- Carries the winding of a 24 V, 10 W brake magnet and the small socket that feeds it.
- It is bonded into a ring groove in an iron yoke: 32 mm inside, 48 mm outside, 14 mm deep. An 8 mm wide slot runs outward from the groove through the iron.
- Winding: 1,000 turns, 0.25 mm over the enamel.
- Socket: foot 5.9 x 4.5 mm (4.5 radially), centred in the slot at radius 30.5 mm, mouth facing out of the groove. Its two pins are 0.5 mm square, 2 mm apart and 3.4 mm long; the winding's ends are wrapped and soldered on them.
- It must insulate the wire from the iron, inside a motor that runs at about 100 °C.
- Yearly need: 20,000.

Soldered pins and a hot coil call for a stiff, heat-resistant insulator, so it is moulded in glass-filled, flame-retardant PBT.

- The ring is 32.4 / 47.6 mm across and 13.6 long: up to 0.2 mm of room a side for the adhesive, and 0.4 in depth.
- Walls of 1.1 mm leave a winding room of 6.5 x 11.4 = 74 mm². The wire needs 1,000 x 0.25² = 63 mm² in square layers.
- A lug on the front flange runs out through the slot to radius 32.75, the socket's outer edge. It is 7.2 mm wide, so it clears the slot by 0.4 a side.
- The lug is 1.6 mm thick. The pins pass through 1 mm holes and stand out 1.8 mm behind it, enough to wrap and solder.
- Two slides form the winding room. The bore tapers from both ends to its middle, where the mould halves meet. The gate is on the lug's tip, which stands free in the slot.

The model, in FreeCAD:

```python
"""Brake bobbin. A lug on its front flange carries the socket, on whose pins both ends of the winding are wrapped and soldered."""

import math

import FreeCAD as App
import Part
from FreeCAD import Vector

COIL_ID = 32
COIL_OD = 48
LEAD_WAY_W = 8
BRAKE_SOCKET_R = 30.5
BRAKE_SOCKET = (5.9, 4.5, 6)
BRAKE_PIN_PITCH = 2
BOBBIN_L, BOBBIN_WALL, BOBBIN_PLAY, BOBBIN_LUG_T, BOBBIN_PIN_HOLE_D = 13.6, 1.1, 0.4, 1.6, 1

BOBBIN_ID, BOBBIN_OD, BOBBIN_LUG_TIP = COIL_ID + BOBBIN_PLAY, COIL_OD - BOBBIN_PLAY, BRAKE_SOCKET_R + BRAKE_SOCKET[1] / 2
BRAKE_PINS = [(side * BRAKE_PIN_PITCH / 2, BRAKE_SOCKET_R) for side in (1, -1)]

inner, outer, wall = BOBBIN_ID / 2, BOBBIN_OD / 2, BOBBIN_WALL

# Corner radius between the core and the sloping flange, as (radius, z)
radius = 0.3
core = inner + wall
slope = math.atan2(0.15, outer - core)
setback = radius / math.tan((math.pi / 2 + slope) / 2)
reach = math.hypot(radius, setback)
on_flange = (core + setback * math.cos(slope), wall - setback * math.sin(slope))
on_arc = (core + radius - radius * radius / reach, wall + setback - radius * setback / reach)
on_core = (core, wall + setback)
front = [Vector(r, 0, z) for r, z in (on_flange, on_arc, on_core)]
back = [Vector(r, 0, BOBBIN_L - z) for r, z in (on_core, on_arc, on_flange)]

flanges = Part.makePolygon([
    back[2],
    Vector(outer, 0, BOBBIN_L - wall + 0.15),
    Vector(outer, 0, BOBBIN_L),
    Vector(inner, 0, BOBBIN_L),
    Vector(inner - 0.07, 0, BOBBIN_L / 2),
    Vector(inner, 0, 0),
    Vector(outer, 0, 0),
    Vector(outer, 0, wall - 0.15),
    front[0],
])
half_section = Part.Wire(flanges.Edges + [
    Part.Arc(*front).toShape(),
    Part.LineSegment(front[2], back[0]).toShape(),
    Part.Arc(*back).toShape(),
])
bobbin = Part.Face(half_section).revolve(Vector(0, 0, 0), Vector(0, 0, 1), 360)

half, tip = (LEAD_WAY_W - 2 * BOBBIN_PLAY) / 2, BOBBIN_LUG_TIP
lug_points = [(outer - 1, 0), (tip, 0), (tip, BOBBIN_LUG_T), (outer + 1, BOBBIN_LUG_T), (outer - 0.2, wall - 0.2), (outer - 1, wall - 0.2)]
lug_outline = Part.makePolygon([Vector(-half, y, z) for y, z in lug_points + lug_points[:1]])
lug = Part.Face(lug_outline).extrude(Vector(2 * half, 0, 0))
bobbin = bobbin.fuse(lug).removeSplitter()

for x, y in BRAKE_PINS:
    bobbin = bobbin.cut(Part.makeCylinder(BOBBIN_PIN_HOLE_D / 2, BOBBIN_LUG_T, Vector(x, y, 0)))

result = bobbin
Part.show(result)
```
